This part carries the friction drive that pushes a robot's bridge along a runway; 40 are needed a year, for outdoor use. Take x along the runway from the drive axle, and height from the runway's underside. The gearbox has a 50 mm spigot and four M6 threads on a 70 mm circle, with its axle 66 mm below the underside. The whole drive rocks on a 20 mm pin at x = -110 mm, height 0. A spring lifts it with 800 N at x = +110 mm, pressing the tyre up with 1500 N under the runway's centre line. Sideways from that line, the track ends at 35 mm, the bridge's beam begins at 55 mm, and the pin's bearing and the spring are both centred at 80 mm. A servo drive (two M4 screws, 144 mm apart), a converter (two M4, 64 mm apart) and a cover (four M6) mount on it too.

There are 20 mm between track and beam, so the carrier has to be flat. With the plate's middle at 46 mm, the tyre's force acts 46 mm to one side of it and the spring's 34 mm to the other. Between axle and pin both twist the plate the same way, with 1500 N × 0.046 m + 800 N × 0.034 m = 96 N·m.

An 8 mm S235 plate, 270 mm high, takes that at about 17 MPa and twists 0.16 degrees between pin and axle. The stress is highest at the pin, where all of it enters the plate: spread over some 60 mm, it bends the plate with 96 000 N·mm / (60 × 8² / 6 mm³) = 150 MPa, against a yield point of 235 MPa. At 4 mm that would be 600 MPa; the plate would also twist 1.3 degrees, and the tyre would run on its edge. Eight millimetres also holds the M4 and M6 threads without nuts.

The outline is a plain 326 x 270 mm rectangle, wide enough for the cover's screws at x = ±151 mm and deep enough for the servo drive below the gearbox. The laser cuts the 50.4 mm spigot hole, the pin's hole and the holes for the M6 screws in one setting, so pin and axle keep their distance. It only marks the four M4 holes: their 3.3 mm cores are too small to cut cleanly in 8 mm plate, and are drilled. Pin and spring seat are welded on.

The model, in CadQuery:

```python
"""Tractor plate. Its origin is level with the runway's underside."""

import math
import cadquery as cq

BOTH = (-1, 1)
CLEAR = {3: 3.4, 4: 4.5, 5: 5.5, 6: 6.6, 8: 9, 10: 11, 12: 13.5}
CARRIER_DROP = 25
TRACTOR_W = 270
TRACTOR_H = 220
TRACTOR_T = 8
TRACTOR_EARS = [(s * (TRACTOR_W / 2 + 16), z) for s in BOTH for z in (-60, -210)]
TRACTOR_TYRE = 135
TYRE_GIVE = 1.5  # under its spring
TRACTOR_AXLE = TYRE_GIVE - TRACTOR_TYRE / 2
TRACTOR_DRIVE_Z = -185
TRACTOR_CONVERTER = (-90, -105)
ROCKER = 110
PLANET_CIRCLE = 70
MODULES = {  # length, width and height of each cased unit
    "Servo drive": (130, 80, 45), "Computer": (150, 110, 60), "Converter": (130, 80, 40), "Radio": (80, 60, 30),
    "Safety relay": (90, 45, 75), "Contactor": (70, 50, 70), "Main breaker": (80, 45, 60), "Tractor converter": (50, 40, 24),
    "Fused terminals": (200, 50, 50), "Actuator driver": (200, 70, 36), "Network switch": (120, 60, 30), "Board case": (160, 160, 64)}
EAR = 14
PIVOT_D = 20


def circle_of(diameter, count=4, start=45):
    turns = [math.radians(start + 360 * k / count) for k in range(count)]
    return [(diameter / 2 * math.cos(a), diameter / 2 * math.sin(a)) for a in turns]


def module_ears(name, x=0, y=0):
    return [(x + s * (MODULES[name][0] + EAR) / 2, y) for s in BOTH]


plate = (
    cq.Workplane("XY")
    .moveTo(0, -TRACTOR_H / 2)
    .rect(TRACTOR_W + 2 * 28, TRACTOR_H + 2 * CARRIER_DROP)
    .extrude(TRACTOR_T)
    .edges("|Z")
    .fillet(6)
)

holes = (
    cq.Workplane("XY")
    .pushPoints([(0, TRACTOR_AXLE)])
    .circle(50.4 / 2)
    .pushPoints([(x, TRACTOR_AXLE + z) for x, z in circle_of(PLANET_CIRCLE)])
    .circle(CLEAR[6] / 2)
    .pushPoints([(-ROCKER, 0)])
    .circle(PIVOT_D / 2)
    .pushPoints(TRACTOR_EARS)
    .circle(6 / 2)
    .pushPoints(module_ears("Servo drive", 0, TRACTOR_DRIVE_Z) + module_ears("Tractor converter", *TRACTOR_CONVERTER))
    .circle(4 / 2)
    .extrude(TRACTOR_T)
)

result = plate.cut(holes)
```
